A router spindle's tool release has two air pistons, one above the other on a common rod. One design should serve both places, so 3,000 are needed a year.

- Bore: 63 mm, honed. Air: dry, up to 6 bar on one side, none on the other.
- Seal: an O-ring, 58 x 2.5.
- Stroke: 6 mm, 200 times a day. The shorter chamber is 17 mm long.
- Rod: M12 x 1 at each end, 9.5 mm long up to a 14 mm shoulder. The piston must be tightened from its outer face.
- Lower place: six return springs, 12 mm outside, stand on a 42 mm circle below the piston. It ends its stroke flat on the stop, where the springs still stand 8 mm proud and push with 73 N each.
- Upper place: the piston rests against a flat boss, 24 mm across, on the axis.

Since one piston must suit both places, it is the same either way up, but for pockets in one face. It is turned from aluminium 6061-T6, milled and anodised.

The disc is 62.8 mm across and 10 mm thick. The 17 mm chamber less the 6 mm stroke would allow 11. The M12 x 1 thread runs right through, so the piston screws on either way round.

Six pockets, 12.5 mm wide and 8 mm deep, swallow the springs, so the lower piston can land flat on its stop. A pin spanner fits the same pockets, which face outward in both places. The 2 mm left behind each pocket sees about 0.75 × 0.6 × (6.25 / 2)² = 4.4 MPa at 6 bar.

The seal groove is 3.3 mm wide with a 58.8 mm root. That leaves 2.1 mm for the 2.5 mm cord, a squeeze of 16%. Between groove and pockets 2.15 mm of metal remains.

CAD program (OpenSCAD, mm):

```openscad
// Piston. The pockets take the return springs, and a pin spanner.

$fn = 180;

BARREL_D = 80;
EDGE = 0.5;
PISTON_D = 62.8;
PISTON_T = 10;
PISTON_SEAL_ROOT = 58.8;
PISTON_SEAL_W = 3.3;
ROD_THREAD = 12;
POCKET_D = 12.5;
PISTON_POCKET = 8;

POCKETS = [for (i = [0:5]) 21 * [cos(60 * i), sin(60 * i)]];
eps = 0.01;

// Half section of the groove, by diameters, centred on z.
module groove(inner, outer, z, width) {
    translate([inner / 2, z - width / 2])
        square([(outer - inner) / 2, width]);
}

// Holes up from the bottom face.
module holes(places, d, depth) {
    for (p = places)
        translate([p.x, p.y, -eps])
            cylinder(d = d, h = depth + eps);
}

module body() {
    rotate_extrude()
        difference() {
            polygon([
                [ROD_THREAD / 2, 0],
                [PISTON_D / 2 - EDGE, 0],
                [PISTON_D / 2, EDGE],
                [PISTON_D / 2, PISTON_T - EDGE],
                [PISTON_D / 2 - EDGE, PISTON_T],
                [ROD_THREAD / 2, PISTON_T]
            ]);
            groove(PISTON_SEAL_ROOT, BARREL_D, PISTON_T / 2, PISTON_SEAL_W);
        }
}

difference() {
    body();
    holes(POCKETS, POCKET_D, PISTON_POCKET);
}
```
